This piece closes the door side of a rim lock's case, carries the outside cylinder and keeps two moving plates from lifting; 50,000 are needed a year, for a dry hall. From the key's axis (x toward the door's edge, y up, depth inward from the case's rim, which lies on the door), the opening is 97 x 82 mm centred at (0, 6), M3 posts stand at (-27.5, 0), (-5, 35.5) and (40, 41.2), the cylinder has a 15 mm spigot at (0, 0) and M3 screws at (±4.8, 11.6), a 1.5 x 6 mm tenon arrives at (0.35, -21), and 4.5 mm wood screws pass at (-42, -30.75) and (-42, 42.75). The bolt's plate lies 15 mm deep and can be reached at x 3 to 6, y 30 to 41; the tumbler lies 12.1 mm deep, at x -14 to -11, y 12 to 17; the first post pushes sideways with about 0.5 kN.

The piece has to be flat against the door, yet reach two plates deep inside. Separate spacers would add parts to a hand assembly, so two tabs are bent out of the sheet itself. Their tips stop 0.3 mm short of the bolt's plate and of the tumbler, which leaves both free to move.

At 50,000 a year it is stamped and folded from 1.5 mm DC01, then yellow zinc plated. The windows left by the tabs give 2 mm of relief on each side of the root, so the folds don't tear. The outline is 95.8 x 80.8 mm, 0.6 mm clear of the walls all round, and two corners are cut away for the wood screws.

The three post holes are countersunk from the door side so that no head stands proud. The spigot's hole is 15.2 mm, which centres the cylinder while its two screws hold it. The tenon's slot is 2.1 x 7.2 mm.

CAD program (OpenSCAD, mm):

```openscad
// Cover.

$fn = 96;

LENGTH = 100;
HEIGHT = 85;
DEPTH = 25;
SHEET = 1.5;
BACKSET = 50;
AXIS_HEIGHT = 36.5;
AXIS = [LENGTH - BACKSET, AXIS_HEIGHT];
FOLD = 0.5;
WINDOW_PLAY = 0.3;
PLAY = 0.1;
HOUSING_RISE = HEIGHT / 2 - AXIS_HEIGHT;
SPIGOT_D = 15;
OUTER_SCREWS = [[-4.8, 11.6], [4.8, 11.6]];
BOLT_FRONT = 7.5;
TAIL_T = 2.5;
PIVOT_POST = [-27.5, 0];
GUIDE_POST = [-5, 35.5];
CORNER_POST = [40, 41.2];
COVER_FRONT = DEPTH - SHEET;
COVER_INSET = 2.1;
COVER_NOTCH = [12.5, 10];
SINK_D = 6.7;
SINK_HOLE = 4.5;
TUMBLER_T = 2.5;
TUMBLER_FRONT = 10.4;
LEVER_FOOT = 17.4;
FOOT_GAP = 0.8;
// position, turn, width, tip
TABS = [
    [[3, GUIDE_POST[1]], 0, 10, BOLT_FRONT + TAIL_T + WINDOW_PLAY],
    [[-11, 14.5], 180, 5, TUMBLER_FRONT + TUMBLER_T + WINDOW_PLAY],
];
LATCH_OUT = 13;
LATCH_DROP = 21;
STEM_PIN_D = 2.5;
DRIVE_PIN = AXIS[0] + LEVER_FOOT - FOOT_GAP - STEM_PIN_D / 2;
TENON = [1.3, 6];
GUIDE_REAR = DRIVE_PIN - STEM_PIN_D / 2 - LATCH_OUT - SHEET;
EPS = 0.01;

// The outline of the flat about the cylinder axis, without its tabs.
module cover_plate() {
    difference() {
        // rounds the outer and the inner corners by 1
        offset(r = 1) offset(r = -2) offset(delta = 1)
            difference() {
                translate([LENGTH / 2 - AXIS[0], HOUSING_RISE])
                    square([LENGTH - 2 * COVER_INSET, HEIGHT - 2 * COVER_INSET], center = true);
                // passes the fixing screws
                for (side = [-1, 1])
                    translate([-AXIS[0], HOUSING_RISE + side * HEIGHT / 2])
                        square(2 * COVER_NOTCH, center = true);
            }
        // for the latch guide's tenon
        translate([GUIDE_REAR + SHEET / 2 - AXIS[0], -LATCH_DROP])
            offset(r = 0.5) offset(delta = -0.5)
                square([SHEET + 2 * WINDOW_PLAY, TENON[1] + 4 * WINDOW_PLAY], center = true);
        circle(r = SPIGOT_D / 2 + PLAY);
        for (p = OUTER_SCREWS)
            translate(p) circle(d = 3.4);
    }
}

// A tab of the cover with its quarter bend, which leaves the sheet at x = 0 toward +x and turns up.
module folded_tab(width, tip) {
    inside = FOLD * SHEET;
    r = inside + SHEET;
    top = r + COVER_FRONT - FOLD * SHEET - tip;
    corner = 0.75;
    steps = 24;
    intersection() {
        rotate([90, 0, 0])
            linear_extrude(width + 2 * EPS, center = true)
                polygon(concat(
                    [[-EPS, 0]],
                    [for (i = [0:steps]) let (a = -90 + 90 * i / steps) [r * cos(a), r + r * sin(a)]],
                    [[r, top + EPS], [inside, top + EPS]],
                    [for (i = [0:steps]) let (a = -90 * i / steps) [inside * cos(a), r + inside * sin(a)]],
                    [[-EPS, SHEET]]
                ));
        // the face of the tab, with its top corners rounded
        translate([-1, 0, 0])
            rotate([90, 0, 90])
                linear_extrude(r + 2)
                    hull() {
                        translate([-width / 2, -1]) square([width, 1]);
                        for (side = [-1, 1])
                            translate([side * (width / 2 - corner), top - corner]) circle(r = corner);
                    }
    }
}

// The opening around a tab, with the root of the tab left standing.
module tab_window(width, tip) {
    opening = width + 2 * SHEET + 1;
    difference() {
        translate([-SHEET, -opening / 2])
            offset(r = 0.75) offset(delta = -0.75)
                square([COVER_FRONT - tip + 4 * SHEET, opening]);
        translate([-2 * SHEET, -width / 2])
            square([2 * SHEET, width]);
    }
}

// A hole with a 90 degree countersink, open at z = 0.
module sink_hole() {
    translate([0, 0, -EPS]) {
        cylinder(h = SHEET + 2 * EPS, d = SINK_HOLE);
        cylinder(h = SINK_D / 2 + EPS, r1 = SINK_D / 2 + EPS, r2 = 0);
    }
}

module cover() {
    difference() {
        linear_extrude(SHEET)
            difference() {
                cover_plate();
                for (tab = TABS)
                    translate(tab[0]) rotate(tab[1]) tab_window(tab[2], tab[3]);
            }
        for (p = [PIVOT_POST, GUIDE_POST, CORNER_POST])
            translate(p) sink_hole();
    }

    for (tab = TABS)
        translate(tab[0]) rotate(tab[1]) folded_tab(tab[2], tab[3]);
}

cover();
```
